This is the visible body of a white bathroom towel bar, 40,000 a year. It drops over a steel rail already on the wall, hides it, and must come off again.

Datum: the wall, the rail's lower edge and its mid-length. The rail is 490 long. Its web's front is 10.65 from the wall, with screw heads 2.5 proud at 0 and ±212.7. The top flange is at height 22, 4.8 deep. Tabs rise to 25.6, backs 3.45 from the wall: 8 wide at ±44 and ±132, 42 wide at ±213. The lower flange ends 2.88 from the wall. Pads 30 × 17 reach the wall, centred at height 11 and at -210.7, 2 and 214.7.

A 2.2 mm cover strip with a 0.4 mm weld ridge closes front and ends from below.

Towel opening: at least 500 × 45. Envelope: 650 long, 45 high, 90 from the wall. Loads on the front: 49 N down steadily, 74 N briefly, 30 N up. Wet, 10 to 40 °C.

A closed ring keeps the towel on and shows no joint. It is moulded in ABS, coloured through, in a tool that opens along the height, so the band has 1° of draft.

The 12 mm foot would sink if solid. It is cored from below to walls of 2.8 and 2.3 mm, and a rebate takes the cover strip that makes it a tube.

In the rear run, four ribs rest on the top flange. Two ribs and the back wall grip the rail by 0.15 mm. The back wall hooks behind the tabs, and two heels below bear on the wall, so the front cannot tip.

Two tongues, 28 mm wide, carry barbs that snap under the lower flange against the upward pull; a blade from below frees them. They are thinned toward the tip, for room to bend.

The middle notch fits its pad closely. The outer ones leave 2 mm a side, because ABS grows more than steel.

The part in CadQuery (millimetres):

```python
"""Loop. Origin: the middle of the band's length and depth, at its lower edge.

X runs to the right as seen from the room. The wall is at y = 41.3, the rail's lower edge at z = 11.8.
"""

from math import radians, tan

import cadquery as cq

LENGTH, DEPTH, HEIGHT = 581, 81, 40
DRAFT = 1
RIM = 3  # top edge at the front and ends
LEDGE = 14  # top edge along the rear run
BLEND_R = 12  # where the sloped ends meet the rear face
EDGE_R = 0.6
FOOT = 12  # width of the front and ends at the lower edge
KNEE_Z, KNEE_R = 18, 30  # where the inner slope turns upright
END_R = DEPTH / 2
STRAIGHT = LENGTH - DEPTH
LEAN = tan(radians(DRAFT))
LEDGE_Y = END_R - HEIGHT * LEAN - LEDGE
BAND_WALL, BACK_WALL = 2.8, 2  # outer wall, which feeds the rim; the same behind the rail
WALL, RIM_WALL = 2.3, 1.5  # inner wall and roof; inner wall where it meets the rim
ROOF_Z, ROOF_R = HEIGHT - WALL, 0.4
WEDGE_Z, RAMP_FROM, RAMP_TO = 33, 268, 279  # toward each end the roof ramps down under the narrow rim
RIB, RIB_DRAFT = 0.9, 0.5  # thickness at the free edge; the roots stay near 0.6 of the wall
RIB_LEAN = tan(radians(RIB_DRAFT))
SOLE = 2.2  # thickness of the sole, the cover strip under the front and ends
LAND = 1.2
RIDGE_IN = 0.3
RIDGE_W = 0.8
RIDGE_H = 0.4
REBATE = SOLE + RIDGE_H
GATE_PAD = 8  # the outer wall keeps its full width here, for the loop's gate and to centre the sole
STUB_X, STUB_ROOM = 16, 0.5  # a recess for the stub of the sole's gate
RAIL_L, RAIL_H = 490, 22
SHEET, BEND_R = 1.2, 1.2
STRAIGHT_LEG = 2 * SHEET  # the flat that the die needs between and beyond bends
TOP_FLANGE, TAB_H = SHEET + BEND_R + STRAIGHT_LEG, BEND_R + STRAIGHT_LEG
RAIL_DEPTH = TOP_FLANGE + BEND_R + SHEET  # to the back of the tabs
FIX_PITCH = 212.7
FIXINGS = ((-FIX_PITCH, 90), (0, 90), (FIX_PITCH, 0))  # place of each screw, and the angle of its slot in the rail, which the loop doesn't use
WALL_GAP, TAB_ROOM = 0.8, 0.3
GRIP_X, GRIP = (-162, 162), 0.15  # two ribs press on the web, and the back wall on the lower flange; each springs back by GRIP
SEAT_X, WEB_PLAY = (-240, -88, 88, 240), 0.15  # ribs that carry the weight, and stop a hard push behind the sprung ones
SEAT_Z = 7  # where the ribs' sloped feet run out
CENTRE_PLAY, PAD_ROOM, RAIL_ROOM = 0.2, 2, 2.5  # lengthwise: the loop grows from the middle pad
PAD_NOTCH_PLAY, PAD_LEAD = 0.7, 2
LEAD_W, LEAD_H = 0.7, 2  # a chamfer leads the back wall behind tabs and flange
HEEL_W, HEEL_H = 8, 4.5
BULKHEAD_X = RAIL_L / 2 + RAIL_ROOM
WALL_Y = END_R + WALL_GAP
POCKET_Y, BACK_Y = LEDGE_Y - HEIGHT * LEAN + WALL, END_R - BACK_WALL  # the pocket's mouth
RAIL_TOP = ROOF_Z - TAB_ROOM - TAB_H
RAIL_LOW, RAIL_Z = RAIL_TOP - RAIL_H, RAIL_TOP - RAIL_H / 2
WEB_Y = BACK_Y - (RAIL_TOP + TAB_H) * LEAN - RAIL_DEPTH
LOW_FLANGE = BACK_Y - (RAIL_LOW + SHEET) * LEAN + GRIP - WEB_Y
CATCH_X = (-168, 168)
TONGUE_W, TONGUE_TIP, TONGUE_ROOT, TONGUE_RELIEF, SLIT = 28, 6, 22, 0.7, 2
BARB_W, BARB_GRIP, BARB_LAND, BARB_RAMP, BARB_PLAY = 10, 0.8, 0.6, 30, 0.3
BARB_Y, BARB_Z = WEB_Y + LOW_FLANGE - GRIP - BARB_GRIP, RAIL_LOW - BARB_PLAY
PAD_L = 30
PAD_W = 17
PAD_KEY = 2  # the pads lie off their screws, so the loop won't go over a rail that is upside down
NOTCH_Z = RAIL_Z + PAD_W / 2 + PAD_NOTCH_PLAY
STANDING = (True, False, False)


def racetrack(half):
    """The solid that a half section, from the centre line to the front, sweeps round the loop."""
    end = cq.Workplane("YZ", origin=(STRAIGHT / 2, 0, 0)).placeSketch(half).revolve(90, (0, 0), (0, 1))
    return (
        cq.Workplane("YZ").placeSketch(half).extrude(STRAIGHT / 2)
        .union(end)
        .mirror("YZ", union=True)
        .mirror("XZ", union=True)
    )


def outside(inset=0):
    """All that lies within the band's outer face, or so far inside it."""
    r = END_R - inset
    points = [(0, 0), (0, HEIGHT), (-r + HEIGHT * LEAN, HEIGHT), (-r, 0)]
    return racetrack(cq.Sketch().face(cq.Wire.makePolygon(points, close=True)))


def opening(grow=0, grow_top=0):
    """The towel opening: sloped at the front and ends, flat at the rear, and blended between them."""
    past = 5
    low = END_R - FOOT + grow
    knee = low + KNEE_Z * LEAN
    slope = (END_R - HEIGHT * LEAN - RIM + grow_top - knee) / (HEIGHT - KNEE_Z)
    points = [(0, -past), (0, HEIGHT + past), (-knee - (HEIGHT + past - KNEE_Z) * slope, HEIGHT + past),
              (-knee, KNEE_Z), (-low + past * LEAN, -past)]
    half = cq.Sketch().face(cq.Wire.makePolygon(points, close=True)).vertices(">>Y[1]").fillet(KNEE_R)
    rear = cq.Plane((0, LEDGE_Y + grow, HEIGHT), (1, 0, 0), (0, 1, -LEAN))
    behind = cq.Workplane(rear).box(2 * LENGTH, 4 * HEIGHT, DEPTH, centered=(True, True, False))
    return (
        racetrack(half)
        .cut(behind)
        .faces(">Y").edges().filter(lambda e: e.Length() < HEIGHT)
        .fillet(BLEND_R + grow)
    )


def band():
    """The loop before it is cored."""
    ring = outside().cut(opening()).faces("<Z or >Z").edges().fillet(EDGE_R)
    # Heels that bear on the wall
    heel = (
        cq.Workplane("YZ")
        .polyline([(END_R - 1, 0), (WALL_Y, 0), (WALL_Y, HEEL_H), (END_R - 1, 3 * HEEL_H)]).close()
        .extrude(HEEL_W / 2, both=True)
    )
    for side in (-1, 1):
        ring = ring.union(heel.translate((side * (BULKHEAD_X + HEEL_W / 2), 0, 0)))
    return ring


def rib(foot):
    """A drafted blade across the rear run, from its free edge up into the roof."""
    root = RIB / 2 + (HEIGHT - foot) * RIB_LEAN
    return (
        cq.Workplane("XZ")
        .polyline([(-RIB / 2, foot), (RIB / 2, foot), (root, HEIGHT), (-root, HEIGHT)]).close()
        .extrude(-END_R)
    )


def web_rib(face, reach=0):
    """Stands before the rail's web, and reaches so far over its top flange; the sloped foot leads the rail in."""
    seat = (
        cq.Workplane("YZ")
        .polyline([(LEDGE_Y, SEAT_Z), (POCKET_Y, SEAT_Z), (face, RAIL_LOW + SHEET + BEND_R),
                   (face, HEIGHT), (LEDGE_Y, HEIGHT)]).close()
        .extrude(WALL, both=True)
    )
    if reach:
        seat = seat.union(
            cq.Workplane("YZ")
            .polyline([(face, RAIL_TOP), (WEB_Y + reach, RAIL_TOP),
                       (WEB_Y + reach + TAB_H * LEAN, HEIGHT), (face, HEIGHT)]).close()
            .extrude(WALL, both=True)
        )
    return seat.intersect(rib(SEAT_Z))


def channel():
    """The hollow in the front and ends, from one bulkhead round to the other."""
    ramps = (
        cq.Workplane("XZ")
        .polyline([(-RAMP_TO, WEDGE_Z), (RAMP_TO, WEDGE_Z), (RAMP_FROM, ROOF_Z), (-RAMP_FROM, ROOF_Z)]).close()
        .extrude(-END_R)
    )
    return (
        cq.Workplane().box(LENGTH, DEPTH, WEDGE_Z, centered=(True, True, False))
        .union(ramps)
        .intersect(outside(BAND_WALL))
        .cut(opening(WALL, RIM_WALL))
        .faces("%PLANE").filter(lambda face: face.normalAt().z > 0.5)
        .edges().fillet(ROOF_R)
        .cut(cq.Workplane().box(2 * BULKHEAD_X, END_R, HEIGHT, centered=STANDING))
    )


def pocket():
    """The hollow for the rail, between the bulkheads."""
    return (
        cq.Workplane("YZ")
        .polyline([(POCKET_Y, 0), (BACK_Y, 0), (BACK_Y - ROOF_Z * LEAN, ROOF_Z),
                   (POCKET_Y + ROOF_Z * LEAN, ROOF_Z)]).close()
        .extrude(BULKHEAD_X, both=True)
        .edges("|X and >Z").fillet(TAB_ROOM)
    )


def rebate():
    """The step round the channel's mouth."""
    lip = WALL - LAND
    inner, outer = END_R - FOOT + lip, END_R - BAND_WALL + LAND
    behind = (
        cq.Workplane(origin=(0, LEDGE_Y + lip - HEIGHT * LEAN, 0))
        .box(LENGTH, DEPTH, REBATE, centered=STANDING)
    )
    hole = (
        cq.Workplane().slot2D(STRAIGHT + 2 * inner, 2 * inner).extrude(REBATE)
        .cut(behind)
        .edges("|Z and >Y").fillet(BLEND_R + lip)
    )
    rear_run = cq.Workplane().box(2 * (BULKHEAD_X - RIDGE_IN) - RIDGE_W, END_R, REBATE, centered=STANDING)
    pad = cq.Workplane(origin=(0, BAND_WALL - END_R - GATE_PAD / 2, 0)).circle(GATE_PAD / 2).extrude(REBATE)
    return (
        cq.Workplane().slot2D(STRAIGHT + 2 * outer, 2 * outer).extrude(REBATE)
        .cut(hole)
        .cut(rear_run)
        .cut(pad)
    )


def lead_in():
    """The chamfer inside the back wall's lower edge."""
    return (
        cq.Workplane("YZ")
        .polyline([(BACK_Y - LEAD_W, 0), (BACK_Y + LEAD_W, 0), (BACK_Y - LEAD_W, 2 * LEAD_H)]).close()
        .extrude(RAIL_L / 2, both=True)
    )


seat, grip, bulkhead = web_rib(WEB_Y - WEB_PLAY, TOP_FLANGE), web_rib(WEB_Y + GRIP), rib(REBATE)
hollow = channel().union(pocket())
# Rebate for the sole
stub = cq.Workplane(origin=(STUB_X, BAND_WALL - LAND - END_R, SOLE / 2)).box(GATE_PAD, 2 * STUB_ROOM, SOLE)
hollow = hollow.union(rebate()).union(stub)
# Ribs round the rail
for blade, places in ((seat, SEAT_X), (grip, GRIP_X), (bulkhead, (-BULKHEAD_X, BULKHEAD_X))):
    for x in places:
        hollow = hollow.cut(blade.translate((x, 0, 0)))

loop = band().cut(hollow).cut(lead_in())

# Notches for the pads, and two spring tongues with a window over each barb
depth = END_R - BARB_Y
for x, _ in FIXINGS:
    notch = (
        cq.Workplane(origin=(x + PAD_KEY, BARB_Y, 0))
        .box(PAD_L + 2 * (PAD_ROOM if x else CENTRE_PLAY), depth, NOTCH_Z, centered=STANDING)
    )
    loop = loop.cut(notch)
mouth = PAD_L / 2 + CENTRE_PLAY + PAD_LEAD
throat = mouth - 3 * PAD_LEAD / tan(radians(60))
loop = loop.cut(
    cq.Workplane("XZ", origin=(PAD_KEY, END_R, 0))
    .polyline([(-mouth, 0), (mouth, 0), (throat, 3 * PAD_LEAD), (-throat, 3 * PAD_LEAD)]).close()
    .extrude(depth)
)
tongue = cq.Workplane(origin=(0, BARB_Y, TONGUE_TIP)).box(TONGUE_W, depth, HEIGHT, centered=STANDING)
window = cq.Workplane(origin=(0, BARB_Y, BARB_Z)).box(BARB_W, depth, ROOF_Z - BARB_Z, centered=STANDING)
slits = (
    cq.Workplane(origin=(0, BARB_Y, 0))
    .box(TONGUE_W + 2 * SLIT, depth, TONGUE_ROOT, centered=STANDING)
    .cut(tongue)
)
# Room for the tongues to bend toward the wall
relief = (
    cq.Workplane("YZ")
    .polyline([(END_R - TONGUE_TIP * LEAN - TONGUE_RELIEF, TONGUE_TIP), (END_R, TONGUE_TIP), (END_R, TONGUE_ROOT),
               (END_R - TONGUE_ROOT * LEAN, TONGUE_ROOT)]).close()
    .extrude(TONGUE_W / 2, both=True)
)
# Barbs under the rail's lower flange
ramp = (BACK_Y - BARB_Y) / tan(radians(BARB_RAMP))
barb = (
    cq.Workplane("YZ")
    .polyline([(BARB_Y, BARB_Z), (BARB_Y, BARB_Z - BARB_LAND), (BACK_Y, BARB_Z - BARB_LAND - ramp),
               (BACK_Y, BARB_Z)]).close()
    .extrude(BARB_W / 2, both=True)
)
for x in CATCH_X:
    for cutter in (slits, window, relief):
        loop = loop.cut(cutter.translate((x, 0, 0)))
    loop = loop.union(barb.translate((x, 0, 0)))

result = loop
```
